A robot's gripper carries its own valves, and they need a seat. Two aluminium beams, 40 mm wide, run parallel with their middles 280 mm apart. Each has two M5 threads in its top, 160 mm apart and level with those in the other beam.

Two units go between them. The valve terminal weighs 1 kg and is 70 mm wide; the vacuum ejector weighs 0.6 kg and is 50 mm wide. Both have feet 160 mm long and 7 mm thick, with two holes for M5 × 12 screws 140 mm apart along the beams. Two short hoses join the units side to side, so leave at least 40 mm between them. Fitters change units from above and cannot reach underneath.

The gripper moves briskly all day, in dust. Mass counts against the payload. One per robot, 400 a year.

A flat plate bridges the beams and leaves the units open to a fitter's hand. It measures 200 × 320 mm, which covers both beams fully and leaves 20 mm from the beam screws to every edge. Laser-cut 5052 aluminium keeps it under a kilogram. It is anodised, with 10 mm corners and 0.5 mm chamfers.

Since nobody can hold a nut underneath, the units screw into threads in the plate. An M5 × 12 screw passes the 7 mm foot and has 5 mm left, so the plate is 5 mm thick and the screw ends flush. The 1.6 kg of units bends it by about 0.05 mm.

The terminal sits 55 mm to one side of the middle and the ejector 60 mm to the other. That leaves 55 mm between them for the hoses, and keeps both clear of the screws into the beams, which have 5.5 mm holes.

CAD program (build123d, mm):

```python
"""Valve plate."""

from build123d import *

EDGE_BREAK = 0.5
CLEARANCE = {3: 3.4, 4: 4.5, 5: 5.5, 6: 6.6, 8: 9, 10: 11, 12: 13.5, 16: 17.5, 20: 24, 24: 26}  # ISO 273
BEAM_Y = 140
VALVE_PLATE_SIZE = (200, 320, 5)


def corners(x, y):
    return [(x, y), (-x, y), (-x, -y), (x, -y)]


VALVE_PLATE_SPOTS = corners(VALVE_PLATE_SIZE[0] / 2 - 20, BEAM_Y)
VALVE_AT, EJECTOR_AT, UNIT_SCREW_X = (0, -55), (0, 60), 70


def outline(points, radius=0):
    face = Face(Wire.make_polygon(points))
    return face.fillet_2d(radius, face.vertices()) if radius else face


def rectangle(length, width, radius=0):
    return outline(corners(length / 2, width / 2), radius)


def flat_plate(face, thickness, *holes, edge=0):
    """A plate with through holes, each kind given as (spots, diameter); edge: the chamfer round its outline."""
    with BuildPart() as plate:
        extrude(face, thickness)
        if edge:
            chamfer(plate.faces().filter_by(Plane.XY).edges(), edge)
        for spots, d in holes:
            with Locations(*spots):
                Hole(d / 2)
    return plate.part


UNIT_SPOTS = [(x + side * UNIT_SCREW_X, y) for x, y in (VALVE_AT, EJECTOR_AT) for side in (1, -1)]

result = flat_plate(rectangle(*VALVE_PLATE_SIZE[:2], 10), VALVE_PLATE_SIZE[2], (VALVE_PLATE_SPOTS, CLEARANCE[5]), (UNIT_SPOTS, 5), edge=EDGE_BREAK)
```
